The deck carries the heavy units low in an underwater vehicle. Origin: the vehicle's centre; x across, y aft, in mm.

- It lies on 6061 members 60 wide at y = −455, −160, 275 and 615. The last has an air vent at (0, 615). Another plate covers the first as far as y = −440, and posts stand on the third from x = ±305 outwards.
- M8 fixings for two housings (25 kg each): x = ±40 and ±280, y = 35 and 225.
- Pump (17 kg): x = 95 and 275, y = −410 and −260.
- Transformer (28.5 kg): x = −260 and −60, y = 415 and 565.
- Zinc anodes: (−270, −222), (265, −212), (180, −208), (±270, 345), (270, 545).
- Uprights need solid metal: the lift frame at x = 0, over the second and third members, and two thruster stands, 120 wide across x, at (10, −252) and (0, 588).
- Load: 2 g in a lift.
- Water must pass through as the vehicle rises and sinks. Keep the weight low.
- Sea water; 12 a year.

One flat 6061-T6 plate, 610 × 1,073 × 10 mm, can be laser cut complete and welded to the members. It reaches from the first member to the last, so every unit stands between supports.

Eight windows with 20 mm corners take out a third of the plate, about 6 kg, and let the water through. They leave the fixings, a solid strip along the middle for the lift frame, and uncut metal across the plate under each thruster stand.

The transformer is the heaviest single load. At 2 g it weighs 560 N over a clear span of 280 mm. Between the windows 320 mm of width remains, which gives about 7 MPa.

The two housings together bend the plate more. At 2 g they weigh 980 N over a clear span of 375 mm, where the windows leave only 170 mm of width. Even with all of it at mid-span that is 980 × 375 / 4 / (170 × 10² / 6) = 32 MPa, well below the 240 MPa of 6061-T6 and the 100 MPa or so beside its welds.

All 22 fixings are plain 9 mm holes for M8, so nothing needs tapping. A 12 mm hole keeps the rail's vent open. The cut edges are broken before coating. The plate is left bare under the anodes, for zinc guards only metal that is electrically joined to it; through the plate it guards the welded members too.

CAD program (CadQuery, mm):

```python
"""Deck."""

import cadquery as cq

HALF = 645  # half the square over the rails
RAIL_W = 60
RAIL_X = HALF - RAIL_W / 2
VENT_WAY = 12
DECK_W, DECK_Y, DECK_T = 610, (-438, 635), 10
DECK_WINDOWS = [(side * 160, 140, 220, 130) for side in (-1, 1)] + [(side * 160, -55, 220, 140) for side in (-1, 1)] + [(130, 440, 170, 250), (-160, 490, 120, 150), (-150, -335, 230, 130), (185, -335, 100, 150)]  # x, y, size
ANODES = [(-270, -222), (265, -212), (180, -208), (-270, 345), (270, 345), (270, 545)]  # each on a patch left bare of coating
TUBE_X = 160
CRADLE_Y = (35, 225)
CRADLE_FOOT = 120
PUMP_AT, PUMP_FEET = (185, -335), (180, 150)
TRANSFORMER_AT, TRANSFORMER_FEET = (-160, 490), (200, 150)


def grid(w, h):
    return [(x, y) for x in (-w / 2, w / 2) for y in (-h / 2, h / 2)]


def windows(plate, sizes, thickness):
    """Openings that let the water through a plate."""
    for x, y, wide, long in sizes:
        opening = cq.Workplane("XY").moveTo(x, y).rect(wide, long).extrude(thickness).edges("|Z").fillet(20)
        plate = plate.cut(opening)
    return plate


def cradle_screws():
    return [(side * TUBE_X + foot, y) for side in (-1, 1) for y in CRADLE_Y for foot in (-CRADLE_FOOT, CRADLE_FOOT)]


def unit_feet(middle, feet):
    return [(middle[0] + x, middle[1] + y) for x, y in grid(*feet)]


piece = (
    cq.Workplane("XY")
    .moveTo(0, sum(DECK_Y) / 2)
    .rect(DECK_W, DECK_Y[1] - DECK_Y[0])
    .extrude(DECK_T)
    .edges("|Z")
    .fillet(6)
)
piece = windows(piece, DECK_WINDOWS, DECK_T)
piece = (
    piece.faces(">Z")
    .workplane(origin=(0, 0, DECK_T))
    .pushPoints(cradle_screws() + unit_feet(PUMP_AT, PUMP_FEET) + unit_feet(TRANSFORMER_AT, TRANSFORMER_FEET) + ANODES)
    .hole(9)
    .faces(">Z")
    .workplane(origin=(0, 0, DECK_T))
    .pushPoints([(0, RAIL_X)])
    .hole(VENT_WAY)
)

result = piece
```
